Please design a flywheel that keeps a walker-driven treadmill belt moving between steps. Two identical ones go into each machine, one at each end of the front roller, so 40,000 a year.

Datum: the roller's end face. Inward, the roller has a bore of 52.4 mm (JS7), 20 mm deep; your part is pressed in and must pass 3 N m by that fit alone. Outward, a 6201 bearing (32 mm outside, 10 wide) sits in your part with its inner face at 10 mm, and the frame starts at 30 mm. A 14 mm axle passes through.

One wheel of each pair gets an aluminium brake ring of 140.08 mm bore bonded round it. The other gets a 6 x 3 mm magnet in its outer face, 65 mm from the axis, for the speed sensor. Inertia: at least 0.003 kg m2 each. It runs at up to about 800 rpm.

Inertia per euro favours cast iron with its mass at the rim. The rim is 140 mm outside, 120 inside and 25 wide: about 0.73 kg at a mean radius of 65 mm, or 0.0031 kg m2. The web is only 5 mm thick. Sand casting suits the form; the recess opens outward with draft and 4 mm fillets.

Turning finishes the fits. A spigot of 52.45 mm, js7, 18 mm long, is 0.02 to 0.08 mm tight in the roller and has a 1.5 mm lead-in. Even the loosest fit should pass some 30 N m.

The bearing's seat is 31.98 mm, in a hub of 48, with a 25 mm bore behind it as shoulder and as room for the axle. The 140 mm rim leaves 0.08 mm for the ring's adhesive.

Every wheel gets the magnet's pocket, 6.1 x 3 mm, so one part serves both ends. The iron is painted.

The part in OpenSCAD (millimetres):

```openscad
// Flywheel.

$fn = 96;

FRONT_END = 205;
BEARING_W = 10;
BEARING_Y = 215;
PRESS = 0.05;
BEARING_SEAT = 31.98;  // housing of a bearing 6201
SHOULDER_D = 25;
FLY_D = 140;
FLY_W = 25;
FLY_RIM = 60;
FLY_WEB = 5;
FLY_HUB = 48;
SPIGOT_L = 18;
FRONT_BORE = 52.4;
PICKUP_R = 65;  // speed magnet
PICKUP_D = 6;
PICKUP_T = 3;

FLY_SEAT = BEARING_Y - FRONT_END;
FLY_RECESS = [
    [FLY_HUB / 2, FLY_SEAT + BEARING_W],
    [FLY_HUB / 2 + 1, FLY_WEB],
    [FLY_RIM - 1, FLY_WEB],
    [FLY_RIM, FLY_W],
];

r = FLY_D / 2;
spigot = (FRONT_BORE + PRESS) / 2;
top = FLY_SEAT + BEARING_W;
eps = 0.01;

function unit(v) = v / norm(v);

// arc of the given radius that rounds corner p between its neighbours a and b
function fillet(a, p, b, radius, steps = 24) =
    let (
        u = unit(a - p),
        v = unit(b - p),
        half = acos(u * v) / 2,
        centre = p + unit(u + v) * radius / sin(half),
        from = p + u * radius / tan(half) - centre,
        to = p + v * radius / tan(half) - centre,
        start = atan2(from.y, from.x),
        end = atan2(to.y, to.x)
    )
    [for (i = [0:steps])
        let (angle = start + (end - start) * i / steps)
        centre + radius * [cos(angle), sin(angle)]];

// the two corners at the bottom of the recess are rounded
corners = [
    [SHOULDER_D / 2, -SPIGOT_L],
    [spigot - 0.5, -SPIGOT_L],
    [spigot, 1.5 - SPIGOT_L],
    [spigot, 0],
    [r - 0.5, 0],
    [r, 0.5],
    [r, FLY_W - 0.5],
    [r - 0.5, FLY_W],
    FLY_RECESS[3],
    each fillet(FLY_RECESS[3], FLY_RECESS[2], FLY_RECESS[1], 4),
    each fillet(FLY_RECESS[2], FLY_RECESS[1], FLY_RECESS[0], 4),
    FLY_RECESS[0],
    [BEARING_SEAT / 2, top],
    [BEARING_SEAT / 2, FLY_SEAT],
    [SHOULDER_D / 2, FLY_SEAT],
];

module wheel() {
    rotate_extrude($fn = 360)
        polygon(corners);
}

module pickup() {
    translate([PICKUP_R, 0, FLY_W - PICKUP_T])
        cylinder(d = PICKUP_D + 0.1, h = PICKUP_T + eps);
}

difference() {
    wheel();
    pickup();
}
```
